- In a photometer, a board measures photocurrents in ranges of 100 nA and 5 µA. This part carries it, and screens it from light and electrical noise.
- Datum: the sample chamber's outer wall (x = 0, away from it positive), midway between two beams (y = 0), top of the chassis (z = 0).
- Board: 116 x 46 mm, upright, back face at x = 32.5 mm. Its 10 mm clinched standoffs, with 4.2 mm seats, stand at y = ±54, z = 27 and 65 mm, and take its 0 V to this part.
- Detector tubes, 38 mm across, reach x = 28 mm at y = ±38, z = 46 mm. Foam rings seal them to the board.
- Chassis: M3 threads at x = 50.5, y = ±50 mm; a cable enters at x = 24.5, y = 0.
- The board is fitted first, and both are pushed towards the chamber.
- Room: x to 48 mm, or 58 mm at the chassis; y ±80 mm; 90 mm high.
- Yearly need: 1,000.

The chassis and the chamber's wall already close two sides, so a hood with a back, a roof and two ends is enough. It is laser-cut and bent from 1 mm DC01 steel, which conducts and needs no mould. Black paint covers it, except at the standoffs' seats, where the board's 0 V must reach the metal.

The back's outer face stands 42.5 mm from the chamber, one standoff's length behind the board. The hood is 42 mm deep, which leaves 0.5 mm to the wall, so the foam rings meet the board before the hood touches.

Inside it is 132 mm wide, 8 mm more than the board at each end, and the roof clears the board by 8 mm.

The foot turns outwards. Its screws stand 8 mm behind the back, where a driver reaches them with the board in place. Their 3.8 mm holes let the hood shift a little as it is pushed onto the foam. The 0.4 mm gaps along the roof's sides and its small open corners are harmless, as the tubes keep the photodiodes dark.

CAD program (OpenSCAD, mm):

```openscad
// Signal shield. Here x = 0 is the back's outer face, 42.5 mm from the chamber's wall, and x runs towards the chamber.

$fn = 96;
eps = 0.01;

THIN = 1;
CORNER_GAP = 0.4;
RIM_Z = 50;
CHASSIS_T = 3;
DECK = RIM_Z + CHASSIS_T;
BEAM_Z = 99;
LIP = 13;
SHIELD_W = 134;
SHIELD_H = 78;
SHIELD_D = 42;
SHIELD_SCREWS = [[-8, -50], [-8, 50]];
STANDOFF_D = 4.2;
BOARD_EDGE = 4;
SIGNAL_BOARD = [116, 46];

t = THIN / 2;
side = (SHIELD_W - THIN) / 2;

function corners(length, width) =
    [for (i = [-1, 1], j = [-1, 1]) [i * length / 2, j * width / 2]];

function board_holes(size) =
    corners(size[0] - 2 * BOARD_EDGE, size[1] - 2 * BOARD_EDGE);

function direction(a, b) = (b - a) / norm(b - a);
function left(u) = [-u[1], u[0]];

// One square bend from direction u to v, at distance o to the left of the middle line.
function bend(p, u, v, r, o) =
    let (
        n = $fn / 4,
        centre = p + r * (v - u),
        rho = r - o * sign(cross(u, v))
    )
    [for (i = [0:n]) centre + rho * (u * sin(90 * i / n) - v * cos(90 * i / n))];

// The line at distance o to the left of a middle line with square bends.
function edge(points, r, o) =
    let (last = len(points) - 1)
    concat(
        [points[0] + o * left(direction(points[0], points[1]))],
        [for (i = [1:last - 1])
            each bend(points[i], direction(points[i - 1], points[i]),
                      direction(points[i], points[i + 1]), r, o)],
        [points[last] + o * left(direction(points[last - 1], points[last]))]
    );

function reversed(list) = [for (i = [len(list) - 1:-1:0]) list[i]];

module block(x0, x1, y0, y1, z0, z1) {
    translate([x0, y0, z0])
        cube([x1 - x0, y1 - y0, z1 - z0]);
}

module bore(d, z0, z1) {
    translate([0, 0, z0 - eps])
        cylinder(d = d, h = z1 - z0 + 2 * eps);
}

module along_x(y, z) {
    translate([0, y, z])
        rotate([0, 90, 0])
            children();
}

// A strip of sheet along its middle line, with an inside radius of one thickness.
module bent(points, t, width) {
    r = t + t / 2;
    linear_extrude(height = width, center = true)
        polygon(concat(edge(points, r, t / 2), reversed(edge(points, r, -t / 2))));
}

module shield() {
    difference() {
        union() {
            rotate([90, 0, 0])
                bent([[-LIP, t], [t, t], [t, SHIELD_H - t], [SHIELD_D, SHIELD_H - t]],
                     THIN, SHIELD_W - 6);
            translate([0, 0, SHIELD_H / 2])
                bent([[SHIELD_D, -side], [t, -side], [t, side], [SHIELD_D, side]],
                     THIN, SHIELD_H - 6);
            block(3, SHIELD_D, t + CORNER_GAP - side, side - t - CORNER_GAP,
                  SHIELD_H - THIN, SHIELD_H);
            for (y = [-side, side])
                block(3, SHIELD_D, y - t, y + t, 0.3, SHIELD_H);
        }
        for (p = SHIELD_SCREWS)
            translate(p)
                bore(3.8, 0, THIN);
        for (p = board_holes(SIGNAL_BOARD))
            along_x(p[0], p[1] + BEAM_Z - DECK)
                bore(STANDOFF_D, 0, THIN);
    }
}

shield();
```
